A gripper's finger rides on a small linear guide, and this cap keeps its carriage from running off the rail's outer end. From the gripper's axis, with heights above the drive's output face, the frame ends in a post 14 mm wide that reaches from 74 to 87 mm, with its top at 14 mm and an M3 thread at 83.5 mm. The rail is 9 mm wide, lies on the post and ends at 80 mm. The carriage straddles it, 20 mm wide, between heights 16 and 24 mm, and its end reaches 80.2 mm when the gripper is open. The finger's carrier passes above 24 mm, and a lug of it passes 11.5 mm beside the centreline. The drive pushes each finger with up to 90 N. We need 240 a year.

The stop must stand in the carriage's path yet stay under the finger's carrier, so the cap's top is at 20 mm. That puts 4 mm of its height in front of the carriage. The rail's slot leaves two strips of the carriage, each 5.5 mm wide, on which 90 N presses with about 2 MPa. PA12 takes that easily, and nylon is kind to the carriage's end.

The stop face stands at 80.2 mm, just past the rail and where the carriage ends its travel.

The cap is a saddle. Two 2.8 mm cheeks reach down beside the post to height 4 mm, with 0.2 mm of play, and keep it from turning on its single M3 screw. At 20 mm overall width they clear the carrier's lug by at least 1.5 mm. The screw passes through 6 mm of nylon.

Powder printing makes the thin cheeks and the stepped inside in one go, and the parts are tumbled smooth.

The model, in build123d:

```python
"""Rail cap. Wraps the frame's post, and stops the carriage at the rail's end."""

import math
from build123d import *

Z = Vector(0, 0, 1)
DOWN = (Align.CENTER, Align.CENTER, Align.MAX)
SEAM = 0.2
CLEAR = {3: 3.4, 4: 4.5, 5: 5.5, 6: 6.6, 8: 9}
CRANK_R = 22
CRANK_SHUT = 155
FRAME_HALF = 87
FRAME_POST = (13, 14)
RAIL = (160, 9, 6.5)
RAIL_Z = 14
CARRIAGE = (39.9, 20, 8)
CARRIAGE_X = 20.4
RAIL_CAP, RAIL_CAP_SCREW = (70, 10, (4, 15), 20), 83.5  # inner end, half width, height of its cheeks, top
CRANK_PIN = (CRANK_R * math.cos(math.radians(CRANK_SHUT)), CRANK_R * math.sin(math.radians(CRANK_SHUT)))
STROKE = -2 * CRANK_PIN[0]


def facing(point, way):
    """A place at point whose z looks along way."""
    return Location(Plane(Vector(point), z_dir=way))


def slab(x, y, z):
    """A box between the limits on each axis."""
    low, high = zip(*(sorted(v) for v in (x, y, z)))
    return Solid.make_box(*(b - a for a, b in zip(low, high)), Plane(low))


def drill(points, way, d, depth, lead=0):
    with Locations(*[facing(p, -way) for p in points]):
        Cylinder(d / 2, depth, align=DOWN, mode=Mode.SUBTRACT)
        if lead:
            Cone(d / 2, d / 2 + lead, lead, align=DOWN, mode=Mode.SUBTRACT)


def remove(*solids):
    add(list(solids), mode=Mode.SUBTRACT)


(inner, half, cheeks, top), post = RAIL_CAP, FRAME_POST[1] / 2 + SEAM
with BuildPart() as part:
    add(slab((CARRIAGE_X + CARRIAGE[0] / 2 + STROKE, FRAME_HALF + 1), (-half, half), (cheeks[0], top)))
    add(slab((inner, FRAME_HALF), (-half, half), cheeks))
    fillet(part.edges().filter_by(Axis.Z).group_by(Axis.X)[-1], 2)
    remove(slab((0, FRAME_HALF + 1), (-post, post), (0, RAIL_Z)), slab((0, RAIL[0] / 2 + SEAM), (-post, post), (0, top)))
    drill([(RAIL_CAP_SCREW, 0, top)], -Z, CLEAR[3], top - RAIL_Z)

result = part.part
```
